When the air is off, an operator parks the elbow of our lifting arm with a hand screw, which presses a lined pad on a drum. The drum is yours.

It sits on the elbow spindle, ground to 60.03 mm, directly under the upper taper bearing, and must turn with it. That bearing is a 30212. Take the lower face of its outer ring as datum; its inner ring ends 1.75 mm higher. Touch only the inner ring, inside 70 mm diameter, and outside that stay 4 mm below the datum, clear of the cage. The pad is round, 24 mm across, with its axis 21 mm below the datum. It comes in through a 33 mm hole in the housing wall and presses with up to 5 kN at a friction of 0.4. The lock should hold 80 Nm.

The housing's bore is 102 mm down to 44 mm below the datum. Lining dust must not get into the bearings, nor their grease under the pad. 80 a year.

The torque grows with the drum's diameter, so I use most of the 102 mm bore. A 96 mm track gives 5,000 x 0.4 x 0.048 = 96 Nm.

The track is 26 mm wide, 1 mm more than the pad on each side. A 4 mm rim stands at either edge, 101 mm across, and runs 0.5 mm from the housing. The two rims keep the dust in the track and the grease out of it, without a rubbing seal. The pad's hole sets their thickness: it is 33 mm wide, and 3 mm rims would span only 32 mm, so it would open a way round both. At 4 mm they span 34 mm and pass the hole by 0.5 mm above and below. A chamfer would use that up, so their outer edges are only deburred. The upper rim can't be thicker, as it ends just 4 mm below the datum.

Above the upper rim a 70 mm hub, 5.75 mm long, reaches 1.75 mm past the datum to the inner ring. The whole drum is 39.75 mm long. If the hub ended at the datum, the drum, pressed home against the inner ring, would sit 1.75 mm too high, and the pad, with 1 mm to spare, would land on the lower rim. A wider hub would meet the bearing's cage.

I turn it from C45 hollow bar and grind the bore to 60 mm. The 0.03 mm of interference holds it on the spindle without a key. Between bore and track 18 mm of steel stands under the pad.

The part in CadQuery (millimetres):

```python
"""Lock drum. Pressed on the elbow spindle against the upper cone. Its rims run close in the housing, and keep grease off the track and dust from the bearings.
z = 0 is the underside of the lower rim, and the brief's datum lies at z = 38."""

import cadquery as cq

ELBOW_BEARING = (60, 110, 23.75)
ELBOW_SEATS = (25, 189)
ELBOW_CONE_RISE = 1.75  # from the lower face of the upper bearing's outer ring to that of its inner ring
ELBOW_LOCK_Z = 168
ELBOW_BORE = 102
DRUM_D, DRUM_TRACK, DRUM_RIM, DRUM_HUB_D = 96, 26, 4, 70  # the lock's drum, under the upper bearing
DRUM_Z = ELBOW_LOCK_Z - DRUM_TRACK / 2 - DRUM_RIM

bore, rim, track, top = ELBOW_BEARING[0] / 2, ELBOW_BORE / 2 - 0.5, DRUM_RIM + DRUM_TRACK, ELBOW_SEATS[1] + ELBOW_CONE_RISE - DRUM_Z
inner, outer = cq.selectors.RadiusNthSelector(0), cq.selectors.RadiusNthSelector(-1)

# the rims' outer edges are only deburred, as they pass the pad's hole by just 0.5
drum = (
    cq.Workplane("XZ")
    .polyline([(bore, 0), (rim, 0), (rim, DRUM_RIM), (DRUM_D / 2, DRUM_RIM), (DRUM_D / 2, track), (rim, track), (rim, track + DRUM_RIM),
               (DRUM_HUB_D / 2, track + DRUM_RIM), (DRUM_HUB_D / 2, top), (bore, top)])
    .close()
    .revolve(360, (0, 0, 0), (0, 1, 0))
    .faces("<Z").edges(inner).chamfer(0.5)
    .faces(">Z").edges(outer).chamfer(0.5)
    .faces(">Z").edges(inner).chamfer(1)
)

result = drum
```
